The job is to turn a rubber track belt from inside a narrow housing. Distances run outboard from the face of a fixed shield, along the axle.

- Belt: T5 teeth, 16 mm wide, from 0.4 to 16.4 mm; 100 mm of belt per turn. Its inboard edge is guided elsewhere, its outboard edge by you.
- Axle: fixed 4 mm steel pin.
- Drive: steel pinion, 11 teeth, module 0.6, profile shift +0.4, its axis 8.4 mm from the axle's. It reaches in to 6.9 mm and must turn the pulley at 11/39 of its speed, in the same sense.
- Housing wall: 18.2 mm.

Torque is 0.3 N m running and 0.8 N m at peak, at 44 rpm. The shield keeps grease in and water out, so stay close to it. Quantity: 120,000 a year, two per robot.

The same sense of turning, with the pinion inside the belt's circle, means inner teeth. So one piece is both belt pulley and ring gear, with 20 belt teeth outside and 39 gear teeth inside.

At peak the gear teeth take 0.8 / 0.0117 = 68 N on 6.7 mm of face. About 1.4 mm of wall remains between the roots of the two sets of teeth. Acetal suits the greased gear and the steel pin, and injection moulding forms all teeth in one shot.

The gear is 7.65 mm deep, which clears the pinion's end, and a 2 mm web closes it. The other side is cored out to the web. A single flange of 33.4 mm at the outboard end guides the belt and lets the teeth draw straight out of the mould. Their draft brings them to size under the middle of the belt.

The bore is 4.2 mm at its waist. A raised face 0.4 mm high runs on the housing wall with 0.3 mm of play and keeps the pulley near the shield.

CAD program (FreeCAD, mm):

```python
"""Drive pulley. z = 0 is its inboard end, 0.2 mm outboard of the shield's face, and +z points outboard."""

from math import acos, cos, degrees, hypot, pi, radians, sin, tan
import FreeCAD as App
import Part
from FreeCAD import Vector

DRAFT = 1
CORE_DRAFT = 0.55  # long pins and teeth
PULLEY_TEETH = 20
PULLEY_R = 15.5
PULLEY_TIP = PULLEY_R + 0.1  # at the flange; the teeth's draft brings them to size under the middle of the belt
PULLEY_W = 17.3
PULLEY_BORE = 4.2
AXLE_D = 4
SPUR_M = 0.6
RING_TEETH = 39
SHIFT = 0.4


def polar(radius, angle):
    return Vector(radius * cos(radians(angle)), radius * sin(radians(angle)), 0)


def disc(d, z0, z1, angle=0):
    """A disc of diameter d at z0, extruded to z1 and narrowing by the draft angle on its way."""
    height, way = abs(z1 - z0), Vector(0, 0, 1 if z1 > z0 else -1)
    if not angle:
        return Part.makeCylinder(d / 2, height, Vector(0, 0, z0), way)
    return Part.makeCone(d / 2, d / 2 - height * tan(radians(angle)), height, Vector(0, 0, z0), way)


def gear(module, teeth, tip, root, shift=0, backlash=0):
    """Involute teeth of 20 degrees; the first points along +x."""
    pitch = module * teeth / 2
    base = pitch * cos(radians(20))
    involute = lambda r: degrees(tan(acos(base / r)) - acos(base / r)) if r > base else 0
    half = lambda r: degrees((module * (pi / 2 + 2 * shift * tan(radians(20))) - backlash) / (2 * pitch)) + involute(pitch) - involute(r)
    middle, edges = (tip + root) / 2, []
    for k in range(teeth):
        a = 360 * k / teeth
        start, end = polar(root, a - half(root)), polar(root, a + half(root))
        tip_start, tip_end = polar(tip, a - half(tip)), polar(tip, a + half(tip))
        edges += [Part.Arc(start, polar(middle, a - half(middle)), tip_start).toShape(),
                  Part.LineSegment(tip_start, tip_end).toShape(),
                  Part.Arc(tip_end, polar(middle, a + half(middle)), end).toShape(),
                  Part.LineSegment(end, polar(root, a + 360 / teeth - half(root))).toShape()]
    return Part.Face(Part.Wire(edges))


def tooth_gap(z, offset):
    """Outline of the gap on +x, its floor and flanks moved into the pulley by the offset."""
    floor, tip = polar(PULLEY_TIP - 1.3, 4.2), polar(PULLEY_TIP, 5.7)
    slope = (tip.y - floor.y) / (tip.x - floor.x)
    half = lambda x: floor.y + (x - floor.x) * slope + offset * hypot(1, slope)
    x0, x1 = floor.x - offset, PULLEY_TIP + 1
    return Part.makePolygon([Vector(x0, -half(x0), z), Vector(x1, -half(x1), z),
                             Vector(x1, half(x1), z), Vector(x0, half(x0), z), Vector(x0, -half(x0), z)])


def pulley_blank():
    """T5 pulley with its flange at the far end, cored from that side to the web."""
    top = PULLEY_W - 1
    gap = Part.makeLoft([tooth_gap(top, 0), tooth_gap(0, top * tan(radians(CORE_DRAFT)))], True, True)
    gaps = [gap.rotated(Vector(0, 0, 0), Vector(0, 0, 1), 360 * k / PULLEY_TEETH) for k in range(PULLEY_TEETH)]
    blank = disc(2 * PULLEY_TIP, top, 0, CORE_DRAFT).cut(gaps)
    blank = blank.fuse(disc(2 * PULLEY_R + 2.4, top, PULLEY_W))
    core = disc(2 * PULLEY_R - 6, PULLEY_W, PULLEY_W / 2 + 1, DRAFT)
    core = core.cut(disc(AXLE_D + 3.2, PULLEY_W, PULLEY_W / 2 + 1, -DRAFT))
    return blank.cut(core).removeSplitter()


def pulley_bore():
    """Cored from both ends; it runs on the axle at its waist."""
    return [disc(PULLEY_BORE, PULLEY_W / 2, end, -CORE_DRAFT) for end in (0, PULLEY_W)]


pitch, web = SPUR_M * RING_TEETH / 2, PULLEY_W / 2 - 1
ring = gear(SPUR_M, RING_TEETH, pitch + SPUR_M * (SHIFT + 1.25), pitch - 0.25, SHIFT, -0.1)
pulley = pulley_blank().cut(ring.extrude(Vector(0, 0, web)))  # inner teeth
pulley = pulley.fuse(disc(AXLE_D + 3.2, 0, web, -DRAFT))
thrust = disc(AXLE_D + 3.1, PULLEY_W, PULLEY_W + 0.4).cut(disc(PULLEY_BORE + 0.3, PULLEY_W, PULLEY_W + 0.4))
pulley = pulley.fuse(thrust).removeSplitter()  # thrust face that keeps it near the shield
for bore in pulley_bore():
    pulley = pulley.cut(bore)

result = pulley.removeSplitter()
Part.show(result)
```
